A tracked robot can be given four wheels by bolting one to the end of each axle. This piece joins wheel to axle and stays in the wheel when it is taken off. With four to a robot, 40 are made a year.

- Axle end: 20 mm across, with an M10 thread 40 mm deep and a slot 6 mm wide and 4 deep right across its face.
- Wheel: bore 20 mm with a keyway for a 6 × 6 × 40 key, boss 46 mm long. The tyre starts 1 mm outward of the boss's inner end; its middle is at 28 mm.
- Screw heads on the track pulley turn with the axle and stand 2.8 mm beyond its end. The tyre must clear them. The pulley's bore is 20 mm and its face lies 0.4 mm short of the axle's end; its washer comes off for the wheel, so this piece must keep it on.
- Torque 7.8 N m at peak; 214 N on the tyre, a quarter of the robot's own 158 N and the 700 N that its frame carries.
- One M10 × 90 button-head bolt, tightened from outside, should release the wheel.

Torque and clamping are kept apart, so the bolt never has to drive the wheel. Two dogs, 5.9 mm wide and 3.5 high, enter the axle's slot. At 7.8 N m each dog takes 529 N on a flank of 4.25 × 3 mm, about 41 MPa. The bolt passes through a 10.5 mm hole, reaches 35.6 mm into the axle and clamps the faces, which carries the bending from the tyre.

A collar 25 mm across and 5 thick sits between axle and wheel, and overlaps the edge of the track pulley's bore to keep the pulley on. It puts the tyre 6 mm from the axle's end, 3.2 mm clear of the screw heads.

The wheel slides onto a 19.97 mm seat with a 3.5 mm deep keyway. A circlip groove 46.4 mm from the collar keeps it there with 0.4 mm of play, so wheel and shaft come off as one. The outer end stands proud of the groove and takes the bolt's head.

The piece is turned from both ends in 6061-T6 and drilled through; keyway and dogs are milled last. The wall between keyway and hole is thin, 1.25 mm, but it carries no thread.

The part in CadQuery (millimetres):

```python
"""Wheel shaft. Origin where the collar meets the wheel, +z toward the axle. The bolt draws the collar against the axle's end, and the dogs into its slot."""

import cadquery as cq

CLEAR = {3: 3.4, 4: 4.5, 5: 5.5, 6: 6.6, 10: 10.5}
LEAD_IN = 0.5
SHAFT_GROOVE_D = 19
SHAFT_GROOVE_W = 1.3
SEAT_D, SEAT_PLAY, COLLAR_D = 20, 0.03, 25
KEY_GRIP = 0.02
END_FLOAT = 0.4
AXLE_KEY = (6, 40, 3.5)  # DIN 6885 A: width and height, length, depth in the shaft
AXLE_THREAD = 10
DOG_SLOT_W = 6
RIM_BOSS_L = 46
WHEEL_COLLAR_L, WHEEL_SHAFT_END, WHEEL_SEAT_L = 5, 3, RIM_BOSS_L + END_FLOAT
DOG_D, DOG_W, DOG_H = 19, DOG_SLOT_W - 0.1, 3.5  # two dogs carry the wheel's torque


def keyway(d, z, key):
    """A closed keyway on the +x side of a shaft along z."""
    side, length, sunk = key
    return (
        cq.Workplane("YZ")
        .workplane(offset=d / 2 - sunk)
        .center(0, z)
        .slot2D(length - KEY_GRIP, side - KEY_GRIP, angle=90)
        .extrude(side)
    )


dogs = (
    cq.Workplane("XY", origin=(0, 0, WHEEL_COLLAR_L))
    .circle(DOG_D / 2)
    .extrude(DOG_H)
    .intersect(
        cq.Workplane("XY", origin=(0, 0, WHEEL_COLLAR_L)).rect(DOG_W, COLLAR_D).extrude(DOG_H)
    )
    .faces(">Z")
    .edges()
    .chamfer(LEAD_IN)
)

collar = (
    cq.Workplane("XY")
    .circle(COLLAR_D / 2)
    .extrude(WHEEL_COLLAR_L)
    .faces(">Z")
    .edges()
    .chamfer(LEAD_IN)
)

seat = (
    cq.Workplane("XY")
    .circle((SEAT_D - SEAT_PLAY) / 2)
    .extrude(-(WHEEL_SEAT_L + WHEEL_SHAFT_END))
)

groove = (
    cq.Workplane("XY", origin=(0, 0, -WHEEL_SEAT_L))
    .circle(COLLAR_D / 2)
    .circle(SHAFT_GROOVE_D / 2)
    .extrude(-SHAFT_GROOVE_W)
)

shaft = (
    collar.union(seat)
    .union(dogs)
    .faces(">Z")
    .workplane(origin=(0, 0, 0))
    .hole(CLEAR[AXLE_THREAD])
    .faces("<Z")
    .edges()
    .chamfer(LEAD_IN)
    .cut(groove)
    .cut(keyway(SEAT_D, -RIM_BOSS_L / 2, AXLE_KEY))
)

result = shaft
```
